Each arm of our drone ends in a position lamp, and we need its cover. It closes the arm against rain and lets the light out to the end and sides.

Put z = 0 on the end face of the aluminium clamp round the arm, with z pointing outward and x, y from the tube's axis. The clamp's bore is 40 mm. In it sits a round lamp board, 39.6 mm across, with its face flush at z = 0; the cover will be bonded to its rim, so leave the middle 34 mm free for the lamps. The clamp has two M3 threads, 8 mm deep, at x ±18.5, y 17.5.

The lamps give under 1 W. The cover is the outermost point of the arm, so it gets knocked in the van and when the arms are folded. Please keep it within 30 mm of the clamp. 1,200 a year.

Clear, tough and made 1,200 times a year: that points to injection-moulded polycarbonate. The cover is a cup with 2 mm walls, 23 mm long. It tapers from 40 to 37 mm and then bevels in at the end, so it leaves the mould easily and has no sharp corner to catch. Its opening is nearly 36 mm wide and still leaves a ring of almost 2 mm on the board's rim for the bond.

A 2 mm flange lies on the clamp. Two lugs reach out from it to the M3 threads, with 3.4 mm holes.

Ten ribs, 1.2 mm wide at the flange and 0.8 mm at their tops, stand between cup and flange out to 46 mm across. They stiffen the cup, and a blow from the side meets them before it meets the wall. At 1.2 mm they are 60% of the 2 mm wall, about the most that moulding practice allows; ribs of 2.8 mm would be 140% of it, and would sink and might hold voids. Inside corners in the cup, along the ribs and where the lugs leave the flange's rim have a radius of 1 mm, since polycarbonate cracks from sharp ones. Those at the ribs' tops and outer feet have 0.3 mm, because the flange's rim stands out no further than that past the ribs, and the cup starts to bevel in only 0.5 mm above their tops.

CAD program (CadQuery, mm):

```python
"""Lamp lens. A ribbed cup on z = 0, the clamp's end face; x and y count from the tube's axis."""

import math
import cadquery as cq

CLEAR = {2: 2.4, 3: 3.4, 4: 4.5, 5: 5.5}  # clearance holes
LENS_SCREWS = [(s * 18.5, 17.5) for s in (-1, 1)]
LENS_D, LENS_TIP_D, LENS_L, LENS_WALL, LENS_RIBS, LENS_RIB_D = 40, 37, 23, 2, 10, 46
LENS_RIB_W, LENS_RIB_TOP = 1.2, 18.5  # 60% of the wall, so that the ribs don't sink
LENS_CORNER, LENS_RIB_CORNER = 1, 0.3  # radii of its inside corners, and of those at the ribs' tops and outer feet


def elevation(start, end, levels):
    """A drafted block seen from the side: both its ends at each (height, inset)."""
    return [(end - by, z) for z, by in levels] + [(start + by, z) for z, by in reversed(levels)]


def lathed(points):
    """A round body from (radius, place along the axis) points."""
    return cq.Workplane("XZ").polyline(points).close().revolve(360, (0, 0), (0, 1))


def lens_form(wall):
    return lathed([(0, -wall), (LENS_D / 2 - wall, -wall), (LENS_TIP_D / 2 - wall, LENS_L - 4 - 0.4 * wall), (LENS_TIP_D / 2 - 4 - 0.4 * wall, LENS_L - wall), (0, LENS_L - wall)])


def lens_bays():
    """The rooms between the ribs, round where they meet the cup and the flange."""
    reach, top = LENS_RIB_D / 2 + 2, LENS_RIB_TOP + 0.3
    bays = cq.Workplane("XY", origin=(0, 0, LENS_WALL)).circle(reach).extrude(top - LENS_WALL).cut(lens_form(0))
    rib = (
        cq.Workplane("XZ")
        .polyline(elevation(-LENS_RIB_W / 2, LENS_RIB_W / 2, [(1, 0), (top + 1, 0.2)]))
        .close()
        .extrude(reach + 1)
    )
    for k in range(LENS_RIBS):
        bays = bays.cut(rib.rotate((0, 0, 0), (0, 0, 1), k * 360 / LENS_RIBS))
    return (
        bays.edges()
        .filter(lambda e: e.Center().z < top - 1 and math.hypot(e.Center().x, e.Center().y) < reach - 1)
        .fillet(LENS_CORNER)
    )


lens = cq.Workplane("XY").circle(LENS_RIB_D / 2 + 0.3).extrude(LENS_WALL)
for x, y in LENS_SCREWS:
    lug = (
        cq.Workplane("XY")
        .center(x / 2, y / 2)
        .slot2D(math.hypot(x, y) + 8, 8, math.degrees(math.atan2(y, x)))
        .extrude(LENS_WALL)
    )
    lens = lens.union(lug)
lens = (
    lens.edges("|Z")
    .filter(lambda e: e.Center().y > 1 and math.hypot(e.Center().x, e.Center().y) < LENS_RIB_D / 2 + 0.4)
    .fillet(LENS_CORNER)  # where the lugs leave the rim
)
lens = lens.cut(cq.Workplane("XY").pushPoints(LENS_SCREWS).circle(CLEAR[3] / 2).extrude(LENS_WALL))
lens = lens.union(lens_form(0))

# the ribs are what the bays leave of a drum; its two steps lie just inside flange and cup, so that their radii meet these cleanly
r = LENS_RIB_D / 2
drum = lathed([(0, 1), (r + 0.29, 1), (r + 0.29, LENS_WALL - 0.02), (r - 0.02, LENS_WALL - 0.02), (r - 0.3, LENS_RIB_TOP),
               (LENS_TIP_D / 2, LENS_RIB_TOP), (LENS_TIP_D / 2, LENS_RIB_TOP + 0.4), (0, LENS_RIB_TOP + 0.4)])
drum = (
    drum.edges("%CIRCLE")
    .filter(
        lambda e: (abs(e.Center().z - (LENS_WALL - 0.02)) < 0.01 and e.radius() < r)
        or (abs(e.Center().z - LENS_RIB_TOP) < 0.01 and e.radius() < r - 1)
    )
    .fillet(LENS_RIB_CORNER)  # outer feet and tops
)
lens = lens.union(drum.cut(lens_bays()))

room = lens_form(LENS_WALL).edges("%CIRCLE").filter(lambda e: e.Center().z > 0).fillet(LENS_CORNER)

result = lens.cut(room)
```
